Along each side of a wafer grinder a frame beam lies on the floor plate and needs covering. Datum: the middle of the side, at the plate's top and outer edge.

The beam is 100 mm high, its face stands 25 mm behind the outer edge, and it is welded to the plate along its foot. It has 4.5 mm holes at 0 and ±490 mm along, 82 mm up, reached by a key from inside the machine. Nothing may show outside. Corner covers leave a length of 1377 mm.

A removable side panel stands above, its lower edge at 101.5 mm. Two tabs under it, 1.9 mm thick, 9 wide and 12 long, must be held at the foot, 12.5 mm behind the outer edge. On one side of the machine they are at −66.6 and +683.6 mm, on the other at +66.6 and −683.6 mm.

Knocks from shoes are the only load. One part for both sides, 80 a year.

A folded channel covers the beam and holds the panel's foot as well. It is 1.9 mm DC01, cut by laser, with three bends: 1373 mm long, 100 high and 25 deep, which leaves 2 mm at each end.

Behind the top, a 30 mm lip turns down flat against the beam. It has three M4 threads, 18 mm below the top, so the screws are driven from inside the beam and the face stays plain. The bottom flange rests on the floor plate and stops 6 mm short of the beam, clear of the weld there.

The panel's tabs drop into slots of 2.5 × 9.3 mm in the top. That gives 0.3 mm of play on each flat face of a tab and 0.15 mm at each edge, so the panel lifts out by hand but cannot swing outward at the foot.

There are four slots, at ±66.6 and ±683.6 mm. Each side uses two, and one sill fits both.

CAD program (FreeCAD, mm):

```python
"""Sill. x runs along the side from its middle, y inward from the floor plate's outer edge, and z up from the floor under the machine: the plate's top is at z = 113."""

import FreeCAD as App
import Part
from FreeCAD import Vector
from math import sin, tan

SIDES = (-1, 1)  # left, right


def grid(us, vs):
    return [(u, v) for u in us for v in vs]


def pair(pitch, about=0):
    return about - pitch / 2, about + pitch / 2


def row(count, pitch):
    return [pitch * (k - (count - 1) / 2) for k in range(count)]


SHEET = 1.9
PAN = 25
LIP = 30
SEAM, DOOR_GAP = 3, 4
SILL_TOP = 213
WAIST = 857
COVER_Y, FOLD_Y, MULLION_Y, REAR_Y = 457, 835, (1213, 1314), 1830  # seams of a side
SIDE_PANEL = (MULLION_Y[0] - COVER_Y - DOOR_GAP, WAIST - SILL_TOP - SEAM)
SIDE_MIDDLE, SIDE_LENGTH = (COVER_Y + REAR_Y) / 2, REAR_Y - COVER_Y
PANEL_TAB, TAB_PLAY = (9, 12), 0.3  # width, reach under a side panel
SILL_SCREWS = row(3, 490)
SILL_SCREW_Z = 195
SOLE_TOP = 113


def outline(points):
    corners = []
    for before, here, after in zip(points[-1:] + points[:-1], points, points[1:] + points[:1]):
        p, r = here
        if r > 0:
            a, b = (before[0] - p).normalize(), (after[0] - p).normalize()
            half = a.getAngle(b) / 2
            middle = (a + b).normalize()
            corners.append([p + a * (r / tan(half)), p + middle * (r / sin(half) - r), p + b * (r / tan(half))])
        else:
            corners.append([p])
    edges = []
    for corner, following in zip(corners, corners[1:] + corners[:1]):
        if len(corner) == 3:
            edges.append(Part.Arc(*corner).toShape())
        edges.append(Part.makeLine(corner[-1], following[0]))
    return Part.Face(Part.Wire(edges))


def bent(line, t):
    """The section of sheet that lies left of a line, bent with an inside radius of one thickness."""
    points = [Vector(0, y, z) for y, z in line]
    runs = [(b - a).normalize() for a, b in zip(points, points[1:])]
    near, far = [], []
    for p, a, b in zip(points, runs[:1] + runs, runs + runs[-1:]):
        turn = a.cross(b).x
        q = p + Vector(1, 0, 0).cross(a + b) * (t / (1 + a.dot(b)))
        radii = (0, 0) if abs(turn) < 1e-9 else (2 * t, t) if turn > 0 else (t, 2 * t)
        near.append((p, radii[0]))
        far.append((q, radii[1]))
    return outline(near + far[::-1])


def make_sill():
    section = bent([(PAN, SILL_TOP - LIP), (PAN, SILL_TOP), (0, SILL_TOP), (0, SOLE_TOP), (PAN - 6, SOLE_TOP)], SHEET)
    sill = section.translated(Vector(-SIDE_LENGTH / 2, 0, 0)).extrude(Vector(SIDE_LENGTH, 0, 0))
    cuts = []
    for x in SILL_SCREWS:
        cuts.append(Part.makeCylinder(4 / 2, SHEET, Vector(x, PAN - SHEET, SILL_SCREW_Z), Vector(0, 1, 0)))  # tapped M4
    y0, y1 = pair(PANEL_TAB[0] + TAB_PLAY, PAN / 2)
    width = SHEET + 2 * TAB_PLAY
    for side, x in grid(SIDES, pair(SIDE_PANEL[0] - SHEET, SIDE_MIDDLE - FOLD_Y)):  # for the tabs of the side panel of either hand
        cuts.append(Part.makeBox(width, y1 - y0, SHEET, Vector(side * x - width / 2, y0, SILL_TOP - SHEET)))
    return sill.cut(cuts)


result = make_sill()
Part.show(result)
```
